- Closes the rear of a refrigerated bath's cabinet, carries its mains connections and lets cooling air out. It is wired on the bench, and drawn out for service.
- Datum: middle of its six M4 screws, at x 0 and ±85.5, y ±91.3 mm; x toward the machine's right
- Opening behind it: x −90.5 to 95.5, y ±85 mm
- Snap-in units, with cut-out and rim: C20 inlet 32.3 × 24.8, 37 × 30; outlet 37.3 × 29.3, 42 × 35; breaker switch 22.3 × 30.3, 29 × 36 mm. They catch 1.2 mm behind the face, and with their tabs reach 28 mm in.
- Relay board: 66 × 56 mm, 16 mm behind the plate's face, on four M3 posts 56 × 46 mm apart. Its data jack, 16.2 × 16.5 mm, shows through at x +24, y +9 mm from the board's middle.
- 115 V, 14 A; must be earthed
- No 12 mm finger may enter
- Plugs pushed and pulled by hand
- 2,000 a year

Everything that joins the cabinet to the mains sits on one flat plate, so it can be wired and checked on the bench, then closed with six screws.

The plate is 187 × 195 mm, laser cut from 1.21 mm 304. That thickness is what the snap-in units' barbs need. The earth wires run to the cabinet's base, so the plate itself is earthed only by its six screws, through bare steel. On the bench or drawn out it has no earth, and must not be plugged into the mains.

The electrics form a column on one side. The outlet is at the top, the switch and the inlet at the bottom, and the relay board between them. The units reach 28 mm in, past the board at 16 mm, so they can't overlap it. The board's 56 mm fits the 59.5 mm between the rims of outlet and switch. The jack's opening is 0.4 mm clear all round.

The other side is a grille of 10 × 16 square holes, 8.2 mm wide. Their diagonal of 11.6 mm stops a 12 mm finger, and they open 160 × 8.2² = 10,800 mm² for the air.

Holes of 4.2 mm take the board's posts, which are pressed in, so the board adds no screw heads outside.

The part in CadQuery (millimetres):

```python
"""Service plate. z is the height above the floor: the brief's datum lies at z = 115.5, and its y runs along z here. The inner face lies on y = 0."""

import cadquery as cq

SIDES = (1, -1)
SHEET = 1.21
CLEAR = {3: 3.4, 3.5: 3.8, 4: 4.5, 6: 6.6}
CLINCH = {3: (4.2, 6.3, 1.5), 4: (5.4, 7.9, 2), 6: (8.7, 11, 4)}  # shank, body, height
VENT, VENT_PITCH = 8.2, 10.16
REAR_VENT_AT = (-32, 116)
SERVICE_W, SERVICE_H, SERVICE_Z = 187, 195, 115.5
SERVICE_SCREWS = [(x, SERVICE_Z + s * 91.3) for s in SIDES for x in (-85.5, 0, 85.5)]
POWER_X, OUTLET_Z, SWITCH_Z, INLET_Z, BATH_JACK = 54, 178, 83, 46, (79, 139)
INLET_CUT, OUTLET_CUT, SWITCH_CUT = (32.3, 24.8), (37.3, 29.3), (22.3, 30.3)
UPRIGHT_JACK = (16.2, 16.5, 16.4)
RELAY_POSTS = [(27, 107), (27, 153), (83, 107), (83, 153)]


def grille(body, plane, centre, hole, pitch, columns, rows):
    """Punches a field of square holes through the sheet behind a plane."""
    punches = (
        cq.Workplane(plane)
        .center(*centre)
        .rarray(pitch, pitch, columns, rows)
        .rect(hole, hole)
        .extrude(-SHEET)
    )
    return body.cut(punches)


plate = (
    cq.Workplane("XZ")
    .center(0, SERVICE_Z)
    .rect(SERVICE_W, SERVICE_H)
    .extrude(-SHEET)
    .edges("|Y")
    .fillet(3)
)
for z, cut in ((OUTLET_Z, OUTLET_CUT), (SWITCH_Z, SWITCH_CUT), (INLET_Z, INLET_CUT)):
    plate = plate.cut(cq.Workplane("XZ").center(POWER_X, z).rect(*cut).extrude(-SHEET))
plate = plate.cut(
    cq.Workplane("XZ")
    .center(*BATH_JACK)
    .rect(UPRIGHT_JACK[0] + 0.8, UPRIGHT_JACK[1] + 0.8)
    .extrude(-SHEET)
)
plate = plate.cut(
    cq.Workplane("XZ").pushPoints(SERVICE_SCREWS).circle(CLEAR[4] / 2).extrude(-SHEET)
)
plate = plate.cut(
    cq.Workplane("XZ").pushPoints(RELAY_POSTS).circle(CLINCH[3][0] / 2).extrude(-SHEET)
)
plate = grille(plate, "XZ", REAR_VENT_AT, VENT, VENT_PITCH, 10, 16)

result = plate
```
